This one closes the foot of a stacker's lift cylinder and passes its thrust into the chassis. Zero is the top of the chassis foot plate, which is 25 mm thick and has a 30.5 mm hole.

The barrel is steel tube, 60 mm outside and 50 mm bore, and its lower end stands at +72 mm. The piston comes home at +82 mm on its foot, which is solid and flat over a diameter of 44 mm. Oil enters from below, through a hose-burst valve with an M16 x 1.5 stud end to ISO 6149, flush with the plate's underside. Oil must reach the piston even when it is home.

Working pressure reaches 200 bar, which makes 39 kN of thrust, and every cylinder is tested at 300 bar. Pressure cycles with each lift, so look hard at the joint with the barrel. 200 a year.

The joint with the barrel decides this part. It is turned from S355, which welds well to the tube, and is joined by a groove weld right through the wall.

A plug 49.9 mm across enters the bore and backs the weld. Below it a land with a 0.5 mm step stops the barrel and sets a 3 mm root gap. A 6 mm high bevel opens the groove to the outside.

A solid plug would stay rigid while the barrel swells, and bend the weld at every lift. So the top is cupped, 40 mm across and 30 mm deep. The wall left beside the weld is about 5 mm, like the barrel's, and swells with it. The cup also lets oil under the piston when it is home.

A 30 mm spigot locates in the foot plate, and the 60 mm shoulder bears on it: 39 kN on 2,100 mm² is 19 MPa. The port's sealing cone is bored before the M16 thread is cut.

CAD program (CadQuery, mm):

```python
"""Cylinder base."""

import math
import cadquery as cq


def tan(a):
    return math.tan(math.radians(a))


LEG_TOP = 78
BORE = 50
BARREL_D = 60
FOOT_T = 25
BARREL_Z = 150
PISTON_Z = 160
ROOT_GAP, WELD_BEVEL, BASE_CUP = 3, 6, (40, 30)
SEAL_LEAD = 15
PORT_D = 17.8
PORT_DEPTH = 2.4


def turned(profile):
    """A profile in (radius, z), revolved about z."""
    return cq.Workplane("XZ").polyline(profile).close().revolve(360, (0, 0, 0), (0, 1, 0))


def make_cylinder_base():
    """The top of the foot plate, the brief's zero, is at z = LEG_TOP = 78 here. The port is M16 x 1.5, ISO 6149, with the cone for its O-ring. Its bevel and the barrel's end make a groove, which is welded through onto the plug.
    Its cup lets the oil under the piston when it is home, and swells with the barrel, which eases the weld."""
    low, r, plug, root = LEG_TOP - FOOT_T, BARREL_D / 2, BORE / 2 - 0.05, BORE / 2 + 0.5
    groove = [(r, BARREL_Z - ROOT_GAP - WELD_BEVEL), (root, BARREL_Z - ROOT_GAP), (root, BARREL_Z)]
    part = turned([(0, low), (14, low), (15, low + 1), (15, LEG_TOP), (r, LEG_TOP), *groove, (plug, BARREL_Z), (plug, PISTON_Z - 1), (plug - 1, PISTON_Z), (0, PISTON_Z)])
    part = part.faces("<Z").workplane(origin=(0, 0, low)).hole(14.5)
    throat = PORT_D / 2 - PORT_DEPTH * tan(SEAL_LEAD)
    port = turned([(0, low), (PORT_D / 2, low), (throat, low + PORT_DEPTH), (8, low + PORT_DEPTH + throat - 8), (8, low + 16), (0, low + 16)])
    cup = (
        cq.Workplane("XY", origin=(0, 0, PISTON_Z - BASE_CUP[1]))
        .circle(BASE_CUP[0] / 2)
        .extrude(BASE_CUP[1])
        .faces("<Z")
        .edges()
        .fillet(3)
    )
    return part.cut(port).cut(cup)


result = make_cylinder_base()
```
